A small ABS air chamber on the back of a glove feeds five tubes. It is moulded open at the top and needs a permanent, airtight lid.

Interfaces, from the centre of the chamber's top rim:
- rim outline 10 x 60 mm with 3 mm corners;
- opening 7 x 57 mm with 1.5 mm corners, so the rim is 1.5 mm wide;
- the housing's ribs pass 1.6 mm above the rim, and the closed lid must stay under them.

Pressure swings between -60 and +100 kPa several times a minute, and can reach 132 kPa. The chamber is never opened again. The joint has to close in seconds, without glue or a separate seal, and the lid must find its own place. 30,000 a year.

At 132 kPa the air lifts the lid with 7 x 57 x 0.132 = 53 N. Spread over some 130 mm of rim this is only 0.4 N per mm, so tightness matters more than strength. An ultrasonic weld closes in seconds without glue or gasket, and it wants the same plastic on both sides: hence ABS, injection moulded.

A triangular ridge, 0.7 mm wide and 0.4 mm high, runs round the underside over the middle of the rim. It concentrates the vibration, melts first and flows out until the lid lies flat.

Inside it a tongue 1 mm deep enters the opening with 0.05 mm of play on each side, and so centres the lid. The tongue is a frame 1 mm wide, not a solid block, which saves material and avoids sink marks.

The plate is 1.5 mm thick and passes under the ribs. Across the 7 mm opening it bends at about 0.75 x 0.132 x 7² / 1.5² = 2 MPa.

CAD program (CadQuery, mm):

```python
"""Distributor lid. Drawn as moulded: the weld melts the director into the rim, until the lid lies on it."""

import cadquery as cq

DRAFT = 1
CHAMBER = (10, 60, 8)
CHAMBER_WALL = 1.5
LID_T = 1.5
DIRECTOR_H, DIRECTOR_W = 0.4, 0.7  # the lid's energy director, on the middle of the distributor's rim

outline = cq.Sketch().rect(*CHAMBER[:2]).vertices().fillet(3)
lid = cq.Workplane("XY").placeSketch(outline).extrude(LID_T, taper=DRAFT)

# a tongue locates it for the weld
tongue = (
    cq.Workplane("XY")
    .rect(CHAMBER[0] - 2 * CHAMBER_WALL - 0.1, CHAMBER[1] - 2 * CHAMBER_WALL - 0.1)
    .extrude(-1)
    .edges("|Z")
    .fillet(1.5)
    .faces("|Z")
    .shell(-1)
)

rim_r = 3 - CHAMBER_WALL / 2
rim_x = (CHAMBER[0] - CHAMBER_WALL) / 2
straight_x = CHAMBER[0] - CHAMBER_WALL - 2 * rim_r
straight_y = CHAMBER[1] - CHAMBER_WALL - 2 * rim_r
rim = (
    cq.Workplane("XY")
    .moveTo(rim_x, -straight_y / 2)
    .vLine(straight_y)
    .tangentArcPoint((-rim_r, rim_r))
    .hLine(-straight_x)
    .tangentArcPoint((-rim_r, -rim_r))
    .vLine(-straight_y)
    .tangentArcPoint((rim_r, -rim_r))
    .hLine(straight_x)
    .tangentArcPoint((rim_r, rim_r))
    .close()
)
director = (
    cq.Workplane("XZ", origin=(rim_x, -straight_y / 2, 0))
    .polyline([(-DIRECTOR_W / 2, 0), (0, -DIRECTOR_H), (DIRECTOR_W / 2, 0)])
    .close()
    .sweep(rim)
)

result = lid.union(tongue).union(director)
```
